The rear half of a small air cylinder's piston traps a ring magnet and carries the piston's guide ring. Its datum is the front face, on which a 4.8 mm hub of the front half bears, with an 8 mm rubber washer round it. A 3.03 mm rod seat is pressed through, and the rod's tail can be spread at the rear to take pulls of up to 360 N. A parked bumper, 5.9 mm across, meets the piston 6.2 mm behind the datum with about 270 N. Also to be carried are a split plastic guide ring (9.85 mm outside, 8.25 mm inside, 1.4 mm wide) and a 10 x 7 x 2 mm U-cup that seals toward the rear. The bore is 10 mm steel and must not be touched. Nothing may shield the magnet or rust. Volume: 100,000 a year.

Two grooves, a press bore and a rivet seat have to share one axis, so the part is turned and reamed from bar in one chucking and only faced and chamfered on the magnet's side. 303 cuts freely, is austenitic and doesn't rust.

It is 6.2 mm long and 9.6 mm across. The guide ring stands 0.125 mm above its lands, which keeps steel off the bore. The ring's groove is 8.25 mm across and 1.6 mm wide, so the ring has 0.2 mm of end play. The seal's groove behind it is 7 mm across and 2.2 mm wide.

The rod's tail spreads into a 60° countersink, from 3 to 4 mm across. Its projected area is 5.5 mm², so a 360 N pull gives 65 MPa. The riveted tail ends flush, and the bumper lands on a flat face.

CAD program (CadQuery, mm):

```python
"""Magnet holder. Origin on the face toward the magnet. It carries the wear ring and the rear seal."""

from math import radians, tan
import cadquery as cq

BORE = 10
LEAD_IN = 0.3
PRESS_LEAD = LEAD_IN * tan(radians(30))  # radial size of a 30 degree lead-in
SEAT_D = 3
RIVET_D, RIVET_ANGLE = 4, 60
PISTON_D = 9.6  # clear of the bore: the wear ring carries the piston
END_LAND, LAND = 0.9, 0.8
SEAL_GROOVE_D, SEAL_GROOVE = 7, 2.2
EDGE_BREAK = 0.15
WEAR_OD = BORE - 0.15
WEAR_WALL = 0.8
WEAR_WIDTH = 1.4
WEAR_GROOVE_D, WEAR_GROOVE, WEAR_LAND = WEAR_OD - 2 * WEAR_WALL, WEAR_WIDTH + 0.2, 0.7
HOLDER_GROOVE_AT = WEAR_LAND + WEAR_GROOVE + LAND
HOLDER_LENGTH = HOLDER_GROOVE_AT + SEAL_GROOVE + END_LAND
RIVET_DEPTH = (RIVET_D - SEAT_D) / 2 / tan(radians(RIVET_ANGLE / 2))


def half_section(points):
    """A closed outline of (radius, z) points, to be revolved about Z."""
    return cq.Workplane("XZ").polyline(points).close()


def groove(at, width, d):
    """A groove in the piston's rim, as points of its outline."""
    return [(PISTON_D / 2, at), (d / 2, at), (d / 2, at + width), (PISTON_D / 2, at + width)]


r, c = PISTON_D / 2, EDGE_BREAK
holder = half_section([
    (SEAT_D / 2 + PRESS_LEAD, 0), (r - c, 0), (r, c), *groove(WEAR_LAND, WEAR_GROOVE, WEAR_GROOVE_D),
    *groove(HOLDER_GROOVE_AT, SEAL_GROOVE, SEAL_GROOVE_D), (r, HOLDER_LENGTH - LEAD_IN), (r - LEAD_IN, HOLDER_LENGTH),
    (RIVET_D / 2, HOLDER_LENGTH), (SEAT_D / 2, HOLDER_LENGTH - RIVET_DEPTH), (SEAT_D / 2, LEAD_IN),
]).revolve(360, (0, 0, 0), (0, 1, 0))

result = holder
```
